When the pump of our pool robot stops, the dirt in its filter cage would fall back out through the inlet. We need a non-return valve for that hole.

The inlet is a slot in the cage's flat floor, 20 mm long and 196 wide, with 4 mm corners. Behind it stand seven plastic studs, 4 mm thick, in a straight row 30 mm apart, which can be melted down over something thin. Measured forward from that row, the slot runs from 9 to 29 mm, and the cage's front wall stands at 32. At the front the corners are slanted: from 99 mm either side of the middle the wall runs back and outward at 45°. Behind the row the floor ends after 9 mm.

At least 14 m³ of chlorinated water an hour comes up through the slot, with leaves and sand, and must open the valve by itself. 40,000 a year.

A flat rubber flap needs no hinge that sand could jam: it bends in front of its studs. EPDM stands chlorine and is slightly heavier than water, so it sinks shut when the flow stops.

At 14 m³/h the water comes through the 39 cm² slot at 1 m/s, which pushes with about 500 Pa. Sheet 1.5 mm thick should bend up easily under that; how far it opens is to be tested.

The flap is 37 mm long and 208 wide. It laps the slot by 2 mm in front and up to 6 at the sides. Its front corners are cut off to follow the slanted walls, so it can't catch on them. Seven 4.2 mm holes drop over the studs, and 6 mm of rubber behind their row keeps them from tearing out.

With a flat outline and plain holes, it is cut from sheet on a steel-rule die, which is far cheaper than a rubber mould.

The part in FreeCAD (millimetres):

```python
"""Inlet flap. Rubber flap that the flow lifts, and that keeps the dirt in when the pump stops.
x runs rearward, with the row of studs at x = 55; y = 0 is the slot's middle, and the flap lies on the cage's floor at z = 68.2."""

import FreeCAD as App
import Part
from FreeCAD import Vector

THROAT_X = 26
THROAT_W = 196
THROAT_Z = 66
FLAP_T = 1.5
STUD_HOLE = 4.2
FRAME = 2.2
INLET_PEG_X = 55
INLET_PEG_Y = range(-90, 91, 30)


def both_sides(half):
    """A whole plan from its half at +y."""
    return half + [(x, -y) for x, y in half[::-1]]


FLAP_Z = THROAT_Z + FRAME
INLET_FLAP = both_sides([(THROAT_X - 2, THROAT_W / 2 + 1), (THROAT_X + 4, THROAT_W / 2 + 6), (INLET_PEG_X + 6, THROAT_W / 2 + 6)])

points = [Vector(x, y, FLAP_Z) for x, y in INLET_FLAP]
flap = Part.Face(Part.makePolygon(points + points[:1])).extrude(Vector(0, 0, FLAP_T))
corners = [e for e in flap.Edges if e.BoundBox.ZLength > FLAP_T / 2]
flap = flap.makeFillet(2, corners)

holes = [Part.makeCylinder(STUD_HOLE / 2, FLAP_T + 2, Vector(INLET_PEG_X, y, FLAP_Z - 1)) for y in INLET_PEG_Y]
flap = flap.cut(holes)

result = flap
Part.show(result)
```
